- The heel lever of a powered test foot: a rope pulls one end up, and the other presses on the ground.
- Datum: pivot axis. An 8 mm shaft turns with the lever in a fork slot 16 mm wide, with a 16 mm thrust washer, 1.5 thick, on each side.
- Pad: 109 mm from the pivot, on a 5 mm axle in two 7 x 5 mm bushes; its slot is 14.3 mm wide.
- Rope: 3 mm, knotted, 83 mm out on the other side, that arm bent 25° below the pad arm's line. Up to 2 kN.
- Upper stop: with the pad arm 22° below horizontal, against a flat roof 12 mm above the pivot; 1,620 N on the pad.
- Lower stop: the rope arm lands on a round bumper.
- Foil gauges, 10 x 6.5 mm, above and below, must read the pad's force.
- Indoors, two a year.

The stop case sizes this lever. A horn on the pad arm meets the roof 37 to 44 mm from the pivot, and beyond it the arm bends under 1,620 N x 65 mm = 105 Nm.

I mill it from 7075-T6 plate, 13.6 mm wide. Pockets 4.5 mm deep on both sides leave an I-section with 2.5 mm flanges. At 44 mm the half depth is 8.5 mm and the second moment 4,250 mm⁴, so the stress is 210 MPa, under half of yield.

The arms taper from an 11.5 mm hub radius to 5.5 mm, following the moment. Between the last two pockets a 6 mm rib backs the gauges, 74 mm out.

The hub has recesses for the washers and an M4 set-screw hole on its upper side, which is in compression. At the rope's tip, a 6 mm hole takes a steel bush, and an 8.2 mm pocket sinks most of the knot out of harm's way.

The model, in CadQuery:

```python
"""Heel digit."""

import math
import cadquery as cq

HEEL_UP = 22  # dips at the upper stops: with slack ropes the wearer stands on the pads, and the rope arms clear the ground
HEEL_PIVOT = (56, -6)  # from the foot's ankle axis; the lever itself is drawn from its pivot. So far forward, the heel gives its 50 mm of travel with a short swing of its rope arm
ARM, LEVER, BEND, HUB = 109, 83, 25, 11.5
POCKETS, LEVER_POCKET = ((16, 71), (77, 89)), (17, 40)
DIGIT_W, FLANGE, DIGIT_POCKET = 13.6, 2.5, 4.5
NECK_R, NECK_L, TIP_R = 5.5, 22, 5.5
ROPE_TILT = 5  # the rope's bush points at the pulley in the middle of the stride
EYE_D = 6
KNOT_POCKET = (8.2, 5.5)
BUSH_OD = 7
SHAFT_D = 8
THRUST, THRUST_SUNK = (16, 8.4, 1.5), 0.5  # bonded into a recess in the hub
LEAD_IN = 0.4
FORK_ROOF = 6
HEEL_LAND = (37, 44)  # from where to where, from its pivot, a digit meets the roof of its fork
DRILL_POINT = 0.3  # of its diameter, at 118 degrees


def polar(radius, angle):
    return cq.Vector(radius * math.cos(math.radians(angle)), radius * math.sin(math.radians(angle)), 0)


def turned(point, angle):
    return polar(point[0], angle) + polar(point[1], angle + 90)


def slope(hub, end, length):
    """Half angle of a lever that tapers from one radius to another."""
    return math.degrees(math.asin((hub - end) / length))


ARM_SLOPE = slope(HUB, NECK_R, ARM - NECK_L)
LEVER_SLOPE = slope(HUB, TIP_R, LEVER)


def depth_at(x, angle):
    """Half depth of an arm that tapers at this angle, x from the pivot."""
    return (HUB - x * math.sin(math.radians(angle))) / math.cos(math.radians(angle))


# The hub's set screw stands on the upper side, which is in compression, square to the arm that leaves its key a way.
LOCK_ANGLE = 90 + BEND + LEVER_SLOPE
THRUST_SEAT = THRUST[0] + 0.1


def taper(hub, end, length, angle=0):
    """A lever from a circle at the origin to a smaller one."""
    lean = math.radians(slope(hub, end, length))
    s, c = math.sin(lean), math.cos(lean)
    return (
        cq.Workplane("XY")
        .moveTo(hub * s, -hub * c)
        .lineTo(length + end * s, -end * c)
        .threePointArc((length + end, 0), (length + end * s, end * c))
        .lineTo(hub * s, hub * c)
        .threePointArc((-hub, 0), (hub * s, -hub * c))
        .close()
        .extrude(DIGIT_W / 2, both=True)
        .rotate((0, 0, 0), (0, 0, 1), angle)
    )


def lathe(profile):
    """A solid of revolution about Z from (radius, z) corners."""
    return cq.Workplane("XZ").polyline(profile).close().revolve(360, (0, 0, 0), (0, 1, 0))


def bore(d, length, lead=LEAD_IN):
    """A through bore about Z, centred, with a lead-in at each end."""
    r, z = d / 2, length / 2
    return lathe([(0, -z), (r + lead, -z), (r, lead - z), (r, z - lead), (r + lead, z), (0, z)])


def land():
    """The horn that meets the fork's roof at the upper stop; its first two corners lie inside the arm."""
    (near, far), roof, back, ahead = HEEL_LAND, FORK_ROOF - HEEL_PIVOT[1], 22, 1
    axis = lambda x: -x * math.tan(math.radians(HEEL_UP))
    return [turned(p, HEEL_UP) for p in ((near - back, axis(near - back)), (far + ahead, axis(far + ahead)), (far, roof), (near, roof))]


def fillet_upright(body, point, radius):
    """Round the upright edge nearest to a point."""
    return body.edges("|Z").edges(cq.selectors.NearestToPointSelector(point.toTuple())).fillet(radius)


def digit_body():
    """Pad arm and rope arm, with the land that meets the fork's roof as the upper stop."""
    neck = (
        cq.Workplane("XY")
        .center(ARM - NECK_L / 2, 0)
        .slot2D(NECK_L + 2 * NECK_R, 2 * NECK_R)
        .extrude(DIGIT_W / 2, both=True)
    )
    body = taper(HUB, NECK_R, ARM - NECK_L).union(neck).union(taper(HUB, TIP_R, LEVER, 180 + BEND))
    body = fillet_upright(body, polar(HUB, 270 + BEND / 2), 15)  # the crook
    horn = land()
    body = body.union(
        cq.Workplane("XY").polyline([(p.x, p.y) for p in horn]).close().extrude(DIGIT_W / 2, both=True)
    )
    for inside, top in ((1, 2), (0, 3)):
        body = fillet_upright(body, (horn[inside] + horn[top]) * 0.5, 4.2)
    return body


def side_pocket(span, angle, way):
    """Side pockets leave an I-section."""
    near, far = span
    a, b = depth_at(near, angle) - FLANGE, depth_at(far, angle) - FLANGE
    round_end = min(b - 0.3, 4.5)
    return (
        cq.Workplane("XY")
        .polyline([(near, -a), (far, -b), (far, b), (near, a)])
        .close()
        .extrude(DIGIT_POCKET, both=True)
        .edges("|Z and <X")
        .fillet(2.2)
        .edges("|Z and >X")
        .fillet(round_end)
        .rotate((0, 0, 0), (0, 0, 1), way)
    )


pocket_floor = -KNOT_POCKET[1] - DRILL_POINT * (KNOT_POCKET[0] - EYE_D)
EYE_TOP = -2 * TIP_R

result = digit_body()

pockets = [side_pocket(span, ARM_SLOPE, 0) for span in POCKETS] + [side_pocket(LEVER_POCKET, LEVER_SLOPE, 180 + BEND)]
for z in (-DIGIT_W / 2, DIGIT_W / 2):
    for pocket in pockets:
        result = result.cut(pocket.translate((0, 0, z)))
    result = result.cut(
        cq.Workplane("XY").workplane(offset=z).circle(THRUST_SEAT / 2).extrude(THRUST_SUNK, both=True)
    )

result = result.cut(bore(SHAFT_D, DIGIT_W - 2 * THRUST_SUNK))
result = result.cut(bore(BUSH_OD, DIGIT_W).translate((ARM, 0, 0)))

lock_plane = cq.Plane(origin=(0, 0, 0), xDir=(0, 0, 1), normal=polar(1, LOCK_ANGLE).toTuple())
result = result.cut(cq.Workplane(lock_plane).circle(2).extrude(HUB + 3))  # M4

# The lower mouth of the rope hole in the lever's tip, looking outward
out = polar(1, 90 + BEND - ROPE_TILT)
mouth = polar(LEVER, 180 + BEND) - out * TIP_R
mouth_plane = cq.Plane(origin=mouth.toTuple(), xDir=(0, 0, 1), normal=(-out.x, -out.y, 0))
rope_hole = lathe([
    (0, 1),
    (0, EYE_TOP - 1),
    (EYE_D / 2, EYE_TOP - 1),
    (EYE_D / 2, pocket_floor),
    (KNOT_POCKET[0] / 2, -KNOT_POCKET[1]),
    (KNOT_POCKET[0] / 2, 1),
])
result = result.cut(cq.Workplane(obj=rope_hole.val().moved(mouth_plane.location)))
```
